Two frames of a pallet truck move past each other as the forks rise. A pair of these links, high up, keeps the drive frame upright through the whole lift.

| Need | Value |
|---|---|
| Pin centres | 200 mm |
| Pins | 20 mm, in plain bushes 20 x 23 x 20 mm |
| Lugs either end | 22 mm apart |
| Swing | 37°, from 30° below level to 7° above, seen from the load frame's pin |
| Force | about 2 kN each, 4 kN if one carries both, push or pull |
| Passage | a slot 22 mm wide and 150 mm high in a plate 108 to 118 mm from the drive frame's pin; its middle is 28 mm above that pin |
| Wall | flat, on the load frame, 23 mm from that frame's pin, on the side away from the drive frame |

The bushes must be replaceable in a workshop with a press. Indoor use, 400 a year.

Force hardly matters here. At 4 kN the metal beside a bush, 19 x 20 mm, sees about 10 MPa. What sets the size is the bush: it is 20 mm long, so the link is 20 mm thick and supports it over its full length. That also leaves 1 mm a side, both between the lugs and in the slot.

The outline is two 21 mm radii joined by straight sides. This keeps 9.5 mm of metal round each 23 mm bore, enough to press bushes in and out repeatedly without stretching the eye. At both ends of the swing the link stays inside the 150 mm slot. Its round end clears the load frame's wall by 2 mm, so the eye has no room to grow.

It is laser-cut from S355 plate. The bores are reamed in a jig, since a cut hole is too rough for a press fit and the 200 mm must match in both links of a truck. It is then tumbled and powder coated, with the bores plugged, since a coat in them would spoil the press fit.

CAD program (build123d, mm):

```python
"""Upper link."""

from functools import cache
from math import acos, atan2, cos, degrees, hypot, radians, sin
from build123d import *

LINK = 200
LINK_T = 20
PIN_BUSH = 23


def polar(at, length, angle):
    return (at[0] + length * cos(radians(angle)), at[1] + length * sin(radians(angle)))


def holes(points, d):
    with Locations(*points):
        Circle(d / 2, mode=Mode.SUBTRACT)


def belt(*wheels):
    """The face inside a band laid anticlockwise round circles (u, v, radius); radius 0 is a corner."""
    ways = [degrees(atan2(b[1] - a[1], b[0] - a[0]) - acos((a[2] - b[2]) / hypot(b[0] - a[0], b[1] - a[1]))) for a, b in zip(wheels, wheels[1:] + wheels[:1])]
    edges = []
    for k, a in enumerate(wheels):
        b, came, goes = wheels[(k + 1) % len(wheels)], ways[k - 1], ways[k]
        if a[2]:
            edges.append(Edge.make_three_point_arc(*(polar(a, a[2], came + (goes - came) % 360 * f) for f in (0, 0.5, 1))))
        edges.append(Edge.make_line(polar(a, a[2], goes), polar(b, b[2], goes)))
    return Face(Wire(edges))


@cache
def make_upper_link():
    with BuildPart() as p:
        with BuildSketch():
            add(belt((0, 0, 21), (LINK, 0, 21)))
            holes([(0, 0), (LINK, 0)], PIN_BUSH)
        extrude(amount=LINK_T / 2, both=True)
    return p.part


result = make_upper_link()
```
